Facing the hull of a toy tank, this half completes a running wheel whose outer half has a 5.8 mm hub, reaching from its web at +1.4 to -1.4 as measured outward from the middle of the track. A 2 mm steel axle carries the wheel at about 150 rpm, and the hull's axle boss, 4 across, ends at -6.75; the track lies 8.3 from the axle on a width of 13.8, and its middle guide teeth are 2.4 wide and reach in to 5.7 from the axle. With a child leaning on the turret, one wheel carries 9 N, and production takes 200,000 a year.

This half has to do three things: hold the groove's width, centre the other half, and run on the axle. A socket, 8 mm outside and 5.96 in the bore, stands from the web at -1.4 out to +1.4. It takes the 5.8 hub with 0.08 a side for cement, and its end meets the other web, so its length sets the groove at 2.8 mm. The guide teeth pass 1.7 clear of it.

On the hull side a 4.2 mm boss runs back to -6.6, where it meets the axle boss with 0.15 of play, so the rim can't rub on the hull. The 2.15 bore through it is over 5 mm long, which keeps the wheel from wobbling.

The rim is 1.3 thick and the web 1.2. It is moulded in polystyrene, which cements well, and draws straight along the axle.

The model, in build123d:

```python
"""Wheel inner."""

from math import radians, tan
from build123d import *

WALL = 1.2
PIN_DRAFT = 0.6  # bosses, deep bores and shallow shells
LEAD_IN = 0.3
CEMENT = 0.08  # bond line
WHEEL_R, WHEEL_W, WHEEL_RIM = 8.3, 13.2, 1.3
GROOVE_W = 2.8  # between the wheel halves, for the guide teeth
HUB_D = 5.8
HUB_SOCKET_D = 8
AXLE_HOLE_D = 2.15
AXLE_BOSS_D = 4


def slope(angle):
    return tan(radians(angle))


def polygon(plane, points):
    with BuildSketch(plane) as sketch:
        Polygon(*points, align=None)
    return sketch.sketch


def turned(points, plane=Plane.XY, mode=Mode.ADD):
    """Revolves an (r, z) outline about the plane's normal."""
    revolve(polygon(Plane(plane.origin, plane.x_dir, -plane.y_dir), points), Axis(plane.origin, plane.z_dir), mode=mode)


def post(plane, d, tip, root, mode=Mode.ADD, draft=PIN_DRAFT):
    """A round boss or core pin, d across at its tip."""
    turned([(0, root), (d / 2 + abs(tip - root) * slope(draft), root), (d / 2, tip), (0, tip)], plane, mode)


def bore(plane, d, mouth, end, draft=0, lead=LEAD_IN):
    """A hole, d across at its end, with a lead-in at its mouth."""
    inward, wide = lead if end > mouth else -lead, d / 2 + (abs(end - mouth) - lead) * slope(draft)
    turned([(0, mouth), (d / 2 + lead, mouth), (wide, mouth + inward), (d / 2, end), (0, end)], plane, Mode.SUBTRACT)


def wheel_dish(r, way):
    """Rim and web of one wheel half: way is 1 for the outer half, -1 for the inner."""
    back, face, web = GROOVE_W / 2, WHEEL_W / 2, GROOVE_W / 2 + WALL
    section = [(0, back), (r - LEAD_IN, back), (r, back + LEAD_IN), (r - 0.05, face - 0.5), (r - 0.3, face - 0.25), (r - 0.7, face - 0.25), (r - 0.8, face), (r - WHEEL_RIM, face),
               (r - WHEEL_RIM - 0.15, web + 0.5), (r - WHEEL_RIM - 1.2, web + 0.5), (r - WHEEL_RIM - 1.4, web), (0, web)]
    turned([(x, way * z) for x, z in section])


with BuildPart() as wheel:
    wheel_dish(WHEEL_R, -1)
    post(Plane.XY, AXLE_BOSS_D + 0.2, -WHEEL_W / 2, -GROOVE_W / 2)
    post(Plane.XY, HUB_SOCKET_D, GROOVE_W / 2, -GROOVE_W / 2)
    bore(Plane.XY, HUB_D + 2 * CEMENT, GROOVE_W / 2, -GROOVE_W / 2)
    bore(Plane.XY, AXLE_HOLE_D, -WHEEL_W / 2, 0)

result = wheel.part
```
